Each lifting arm ends in a 50 x 28 mm tube, and a hand hangs from it. Design the piece between them; one design serves both arms.

Datum: the tube's lower end, middle and front face. The tube has M4 threads at ±20 mm, 5 and 23 mm behind its front.

One arm's hand bolts to a plane 12 mm in front, with M4 clearance holes at ±10 mm, and 18, 32, 46 and 60 mm down. The other's bolts to a plane 1 mm in front, facing back, using the first and last rows. The first hand also has two cheeks, 36.4 mm apart, which reach back past its plane on either side of the joint. Both hands reach up to 10 mm below the tube.

A 10 mm lock pin, axis 18 mm down and 6 mm in front, holds the raised arm from either side with 95 N. Its tip is 40 mm from the middle drawn back, 31 mm shot. A ramp on the upper face takes M4 screws 21 mm from the middle, 6 and 15 mm in front.

A jam bends the hand's joint with 44 N m. 600 a year.

A plate under the tube and a tang below it, milled in one piece from 6061 bar, avoid a joint where the hand's moment is greatest.

The plate is 74 x 50 x 10 mm. Its edge, 37 mm from the middle, passes the drawn-back pin by 3 mm and lies 6 mm over the shot one. With its underside 10 mm down, it stands 3 mm above the pin, so the pin can shoot freely. Four M4 screws go up into the tube, their heads sunk 4.5 mm.

The tang is 36 mm wide and fills the 11 mm between the two mounting planes. Its eight M4 holes are tapped through, so either hand can be screwed on from its own side. Across a pair of holes 28 mm is left: 44 N m / 565 mm³ = 78 MPa, against 240 MPa at yield.

Ramp threads on both sides let the same piece serve either arm.

CAD program (OpenSCAD, mm):

```openscad
// Arm adapter. The tube's lower end is at z = 346, its middle at x = 0 and its front face at y = 28; front is -y.

$fn = 96;
eps = 0.01;

thread = 4;
clearance = 4.5;
counterbore = 8;
counterbore_depth = 4.5;

inner_end_holes = [[-20, 20], [33, 51]];
adapter_x = [-37, 37];
adapter_y = [8, 58];
adapter_z = [336, 346];
adapter_radius = 3;
tang_x = [-18, 18];
tang_y = [16, 27];
tang_z = 278;
tang_holes = [[-10, 10], [for (k = [0:3]) 286 + 14 * k]];
ramp_y = 17.5;
ramp_holes = [[-21, 21], [ramp_y - 4.5, ramp_y + 4.5]];  // both sides, so that it serves either arm

function size(span) = span[1] - span[0];

module plate() {
    translate([0, 0, adapter_z[0]])
        linear_extrude(size(adapter_z))
            offset(r = adapter_radius)
                offset(delta = -adapter_radius)
                    translate([adapter_x[0], adapter_y[0]])
                        square([size(adapter_x), size(adapter_y)]);
}

module tang() {
    translate([tang_x[0], tang_y[0], tang_z])
        cube([size(tang_x), size(tang_y), adapter_z[0] - tang_z + eps]);
}

module adapter_bolt_holes() {
    for (x = inner_end_holes[0], y = inner_end_holes[1])
        translate([x, y, adapter_z[0] - eps]) {
            cylinder(d = clearance, h = size(adapter_z) + 2 * eps);
            cylinder(d = counterbore, h = counterbore_depth + eps);
        }
}

module column_bolt_holes() {
    for (x = tang_holes[0], z = tang_holes[1])
        translate([x, tang_y[1] + eps, z])
            rotate([90, 0, 0])
                cylinder(d = thread, h = size(tang_y) + 2 * eps);
}

module ramp_bolt_holes() {
    for (x = ramp_holes[0], y = ramp_holes[1])
        translate([x, y, adapter_z[0] - eps])
            cylinder(d = thread, h = size(adapter_z) + 2 * eps);
}

module arm_adapter() {
    difference() {
        union() {
            plate();
            tang();
        }
        adapter_bolt_holes();
        column_bolt_holes();
        ramp_bolt_holes();
    }
}

arm_adapter();
```
